The wrist's reducer bolts to the inside of an aluminium cheek, and something must centre the two on each other. That is this part's whole job.

Datum is the face where reducer and cheek meet, counting outward. The reducer has a 20 mm pilot bore, 4 mm deep. The cheek is 6 mm thick there, with a reamed 20 mm hole. A 14 mm hub turns inside up to −0.5, and an 8 mm shaft runs right through. Outside the cheek, washers 9 mm wide lie on a 38 mm circle, and a pulley turns from 11.6 outward. Sideways load is about 400 N. It must stay tight in the cheek at 60 °C, yet a fitter must be able to pull it from outside, as one step in freeing the wrist. One per robot, 400 a year.

It is a stepped ring of C45, turned, with both seats ground so that they run true to each other. The inner 4 mm is 19.98 mm across and slides into the reducer's pilot. The part in the cheek is 20.05 mm and is pressed in. Aluminium outgrows steel by about 0.01 mm on this diameter between 20 and 60 °C, so most of the grip remains when warm. The load is small: 400 N over 6 × 20 mm is 3.3 MPa.

For removal there is a 26 mm collar that stops 2 mm short of the cheek, so the claws of a puller fit under it. The collar clears the washers by 1.5 mm and ends at 10.5, about 1 mm under the pulley. The 15 mm bore leaves 0.5 mm round the turning hub.

The part in CadQuery (millimetres):

```python
"""J5 bush. Centres the reducer's output in the cheek; a puller takes it under its collar.
z points outward; the face where reducer and cheek meet, the brief's datum, is at z = 72."""

import cadquery as cq

SLIP = 0.02  # comes off a ground seat that slides in
BEAM_IN = 72
J5_WALL_Z = 78
J5_BUSH_D = 20
J5_BUSH_Z = 68
J5_BUSH_TIGHT = 0.05  # in the aluminium cheek, so that it holds when warm

# the two seats and the collar, with a lead-in at both ends
bush = (
    cq.Workplane("XY", origin=(0, 0, J5_BUSH_Z))
    .circle((J5_BUSH_D - SLIP) / 2)
    .extrude(BEAM_IN - J5_BUSH_Z)
    .faces(">Z")
    .workplane()
    .circle((J5_BUSH_D + J5_BUSH_TIGHT) / 2)
    .extrude(J5_WALL_Z + 2 - BEAM_IN)
    .faces(">Z")
    .workplane()
    .circle(26 / 2)
    .extrude(2.5)
    .faces("<Z or >Z")
    .edges()
    .chamfer(0.4)
)

# the bore and its lead-ins
bush = (
    bush.faces(">Z")
    .workplane()
    .hole(15)
    .faces("<Z or >Z")
    .edges(cq.selectors.RadiusNthSelector(0))
    .chamfer(0.3)
)

result = bush
```
